Inside a hand pipette, a 2.5 mm stainless rod slides up to 22 mm through a hollow stainless micrometer screw, and this part must guide it at the screw's lower end and also stop the screw at the top of its range. The screw is 8 mm across with a 1 mm chamfer, is tapped M4.5 × 0.5 for 7.5 mm from that end, and runs in a fixed brass nut with an 8 mm bore and 12.5 mm outside; the stop must come when the screw's end is level with the nut's lower face, and bears up to 60 N. Below the screw's end the room is 10 mm across and a piston's head rises to within 1.2 mm; the part runs without grease, must come out from below with a tool so that the screw can be serviced, and is needed 50,000 times a year.

One part does both jobs: a threaded sleeve guides the rod, and a flange under the screw's end is the stop. It is turned from brass, which slides dry on the stainless rod and doesn't seize in the stainless thread when it has to come out again. Thread and bore are cut in one chucking, so the rod runs true to the screw.

The bore is 2.6 mm, 0.1 mm over the rod, and 7.2 mm long. The flange is 9.5 mm across, which reaches 0.75 mm past the nut's 8 mm bore and still passes through the 10 mm room. It is 1.2 mm thick, all that the piston's head allows. At its root 60 N gives about 60 × 2.5 × 6 / (11.9 × 1.2²) = 53 MPa, which brass bears.

Next to the flange the thread is relieved to 3.8 mm for 2 mm, so the flange can seat flat on the screw. That leaves 4 mm of thread. Two 1.2 mm holes through the flange take a pin key from below.

CAD program (CadQuery, mm):

```python
"""Guide bush. Its flange stops the screw at the top of its range. A pin key unscrews it, and the screw then winds right out to be serviced."""

import cadquery as cq

BUSH_D = 4.5
BUSH_L = 6
BUSH_CHAMFER = 0.3
BUSH_RELIEF = (3.8, 2)
BUSH_FLANGE_D = 9.5
BUSH_FLANGE_H = 1.2
BUSH_HOLE_R = 3.3
TOOL_HOLE_D = 1.2
ROD_D = 2.5
GUIDE_D = ROD_D + 0.1

relief = cq.Workplane("XY").circle(BUSH_D).circle(BUSH_RELIEF[0] / 2).extrude(BUSH_RELIEF[1])
flange = cq.Workplane("XY").circle(BUSH_FLANGE_D / 2).extrude(-BUSH_FLANGE_H)

bush = (
    cq.Workplane("XY")
    .circle(BUSH_D / 2)
    .extrude(BUSH_L)
    .faces(">Z")
    .edges()
    .chamfer(BUSH_CHAMFER)
    .cut(relief)
    .union(flange)
    .faces("<Z")
    .workplane(origin=(0, 0, 0))
    .hole(GUIDE_D)
    .faces("<Z")
    .workplane(origin=(0, 0, 0))
    .polarArray(BUSH_HOLE_R, 0, 360, 2)
    .hole(TOOL_HOLE_D)
)

result = bush
```
